Design the body of a small air gripper, 1,500 a year. Datum: centre of the top face, Z up.

- A piston with seals for a 25 mm bore stops at Z −18.5. Air is at 8 bar.
- A flange closes the bore. Its rim lies below Z −3. Its ears form a 21.8 mm square with R2.5 corners, 1.9 mm deep from the top face; the corners carry it.
- The jaw mechanism sweeps X ±12.8, Y ±5.5, down to Z −2.8, and needs a grease store.
- Two rails lie on top: M3 screws at (±13.5, ±17), 2 mm dowels at (±17, ±13).
- Each Y side has two M5 ports, feeding the bore at Z −6.1 and −17.6, and M3 holes at X ±17, Z −4.8 and −14.1.
- The adapter plate below may overhang: M4 at (±12, ±12), 3 mm dowels at X ±15.5. Fittings with 8 mm hexagons must clear it.

Room: 45 mm square, 24 mm deep. Keep it light.

The block is cylinder, frame and mounting in one, so I mill it from aluminium 6061-T6 bar and hard anodise it for the sliding seals. It is 40 mm square and 20.5 mm high. That leaves 7.5 mm beside the bore, enough for 6.4 mm deep ports, and a 2 mm floor stressed to about 23 MPa by air at 8 bar.

The recess is 32 x 12 x 3 mm. It clears the mechanism by 0.2 mm below, and its ends store grease. A 22 mm square pocket, 2 mm deep, seats and keys the flange's corners. A 30° lead-in at the bore protects the seals.

On one side the ports lie at Z −4 and −15.6. The lower one is 4.9 mm from the base, and an 8 mm hexagon needs 4.6. These heights miss the chambers' inlets, so slanted 1.2 mm drillings join each port floor to the bore.

CAD program (build123d, mm):

```python
"""Cylinder block."""

from math import cos, radians, sin, tan
from build123d import *

M2, M3, M4, M5 = 2, 3, 4, 5
TAP_DRILL = {M2: 1.6, M3: 2.5, M4: 3.3, M5: 4.2}
DRILL_POINT = 118
MOUTH = 0.1  # countersink at tapped mouths
LEAD_IN = 0.3
REAM_STOCK = 0.2
BLOCK_W, BLOCK_H, BLOCK_EDGE = 40, 20.5, 0.4
BORE_D, BORE_DEPTH = 25, 18.5
SEAL_LEAD_ANGLE = 30  # way in for the seals
RECESS_L, RECESS_W, RECESS_DEPTH, RECESS_R = 32, 12, 3, 2.5  # room for the jaw mechanism, and for a store of grease
EAR_W, EAR_DEPTH, EAR_R = 22, 2, 2.5  # square pocket whose corners seat and key the flange
RAIL_SCREW_X, RAIL_SCREW_Y = 13.5, 17
RAIL_THREAD, RAIL_DRILL = 6.5, 8  # depths
DOWEL_X = 17
DOWEL_Y = 13
DOWEL_D = 2
DOWEL_SEAT, DOWEL_DRILL = 3.2, 3.8  # depths of the H7 seats for the m6 pins
SIDE_HOLE_X, SIDE_HOLE_Z = 17, (-4.8, -14.1)
SIDE_THREAD, SIDE_DRILL = 4.5, 5.3  # depths
SPARE_PORT_Z = (-3.6, -15.2)  # plugged M5 ports of the -Y side: closing, opening
WORK_PORT_Z = (-4, -15.6)
PORT_THREAD, PORT_DRILL = 5.2, 6.4  # depths of tap and flat floor, for 4 of full thread
FEED_D, FEED_Z = 1.2, (-6.1, -17.6)  # slanted drillings from the ports, and where they meet the bore
SPARE_FEED_SLOPE, WORK_FEED_SLOPE = 27, 22
BASE_SCREW_XY, BASE_THREAD, BASE_DRILL = 12, 7, 9  # four M4 mounting holes
BASE_DOWEL_X, BASE_DOWEL_D, BASE_DOWEL_SEAT, BASE_DOWEL_DRILL = 15.5, 3, 4, 5  # for ISO 2338 3 mm pins
HALF = BLOCK_W / 2
BORE_MOUTH_D, SEAL_LEAD = BORE_D + 2 * LEAD_IN, LEAD_IN / tan(radians(SEAL_LEAD_ANGLE))
PORTS = {1: (WORK_PORT_Z, WORK_FEED_SLOPE), -1: (SPARE_PORT_Z, SPARE_FEED_SLOPE)}  # by side


def corners(x, y):
    """Four places, symmetric about both centre lines."""
    return [(x, y), (-x, y), (-x, -y), (x, -y)]


def point_length(d):
    """Length of a twist drill's point."""
    return d / 2 / tan(radians(DRILL_POINT / 2))


def feed_line(side, z, slope):
    """Where a feed drilling meets the bore, and the way it is drilled."""
    return Vector(0, side * BORE_D / 2, z), Vector(0, -side * cos(radians(slope)), -sin(radians(slope)))


def turned(outline):
    """A round body from its half section (radius, z)."""
    with BuildPart() as body:
        with BuildSketch(Plane.XZ):
            Polygon(*outline, align=None)
        revolve(axis=Axis.Z)
    return body.part


def blind_hole(d, depth, drill_d, drill_depth, mouth, flat=False):
    """A tapped or reamed hole down from z = 0, with its countersink, pilot hole and drill point or flat floor."""
    return turned([(0, 0), (0, -drill_depth - (0 if flat else point_length(drill_d))), (drill_d / 2, -drill_depth),
                   (drill_d / 2, -depth), (d / 2, -depth), (d / 2, -mouth), (d / 2 + mouth, 0)])


def tapped_hole(size, depth, drill_depth, flat=False):
    return blind_hole(size, depth, TAP_DRILL[size], drill_depth, MOUTH, flat)


rail_hole = tapped_hole(M3, RAIL_THREAD, RAIL_DRILL)
side_hole = tapped_hole(M3, SIDE_THREAD, SIDE_DRILL)
base_hole = tapped_hole(M4, BASE_THREAD, BASE_DRILL)
port = tapped_hole(M5, PORT_THREAD, PORT_DRILL, flat=True)
dowel_hole = blind_hole(DOWEL_D, DOWEL_SEAT, DOWEL_D - REAM_STOCK, DOWEL_DRILL, LEAD_IN)
base_dowel_hole = blind_hole(BASE_DOWEL_D, BASE_DOWEL_SEAT, BASE_DOWEL_D - REAM_STOCK, BASE_DOWEL_DRILL, LEAD_IN)
bore = turned([(0, 0), (0, -BORE_DEPTH), (BORE_D / 2, -BORE_DEPTH), (BORE_D / 2, -RECESS_DEPTH - SEAL_LEAD),
               (BORE_MOUTH_D / 2, -RECESS_DEPTH), (BORE_MOUTH_D / 2, 0)])
with BuildPart() as block:
    with BuildSketch() as plan:
        Rectangle(BLOCK_W, BLOCK_W)
        chamfer(plan.vertices(), BLOCK_EDGE)
    extrude(amount=-BLOCK_H)
    chamfer(block.faces().filter_by(Plane.XY).edges(), BLOCK_EDGE)
    # Cylinder, recess for the mechanism and pocket for the flange's ears
    add(bore, mode=Mode.SUBTRACT)
    with BuildSketch():
        RectangleRounded(RECESS_L, RECESS_W, RECESS_R)
    extrude(amount=-RECESS_DEPTH, mode=Mode.SUBTRACT)
    with BuildSketch():
        RectangleRounded(EAR_W, EAR_W, EAR_R)
    extrude(amount=-EAR_DEPTH, mode=Mode.SUBTRACT)
    chamfer(block.faces().sort_by(Axis.Z)[-1].inner_wires()[0].edges(), LEAD_IN)
    # Rail screws and dowels
    with Locations(*corners(RAIL_SCREW_X, RAIL_SCREW_Y)):
        add(rail_hole, mode=Mode.SUBTRACT)
    with Locations(*corners(DOWEL_X, DOWEL_Y)):
        add(dowel_hole, mode=Mode.SUBTRACT)
    # Ports and mounting holes
    for side, (heights, slope) in PORTS.items():
        face = Plane((0, side * HALF, 0), x_dir=(-side, 0, 0), z_dir=(0, side, 0))
        with Locations(face):
            with Locations(*[(x, z) for x in (-SIDE_HOLE_X, SIDE_HOLE_X) for z in SIDE_HOLE_Z]):
                add(side_hole, mode=Mode.SUBTRACT)
            with Locations(*[(0, z) for z in heights]):
                add(port, mode=Mode.SUBTRACT)
        for z in FEED_Z:
            outlet, way = feed_line(side, z, slope)
            with BuildSketch(Plane(outlet + way * FEED_D / 2, z_dir=-way)):
                Circle(FEED_D / 2)
            extrude(amount=HALF - BORE_D / 2, mode=Mode.SUBTRACT)
    # Mounting face
    with Locations(Plane((0, 0, -BLOCK_H), x_dir=(1, 0, 0), z_dir=(0, 0, -1))):
        with Locations(*corners(BASE_SCREW_XY, BASE_SCREW_XY)):
            add(base_hole, mode=Mode.SUBTRACT)
        with Locations((BASE_DOWEL_X, 0), (-BASE_DOWEL_X, 0)):
            add(base_dowel_hole, mode=Mode.SUBTRACT)

result = block.part
```
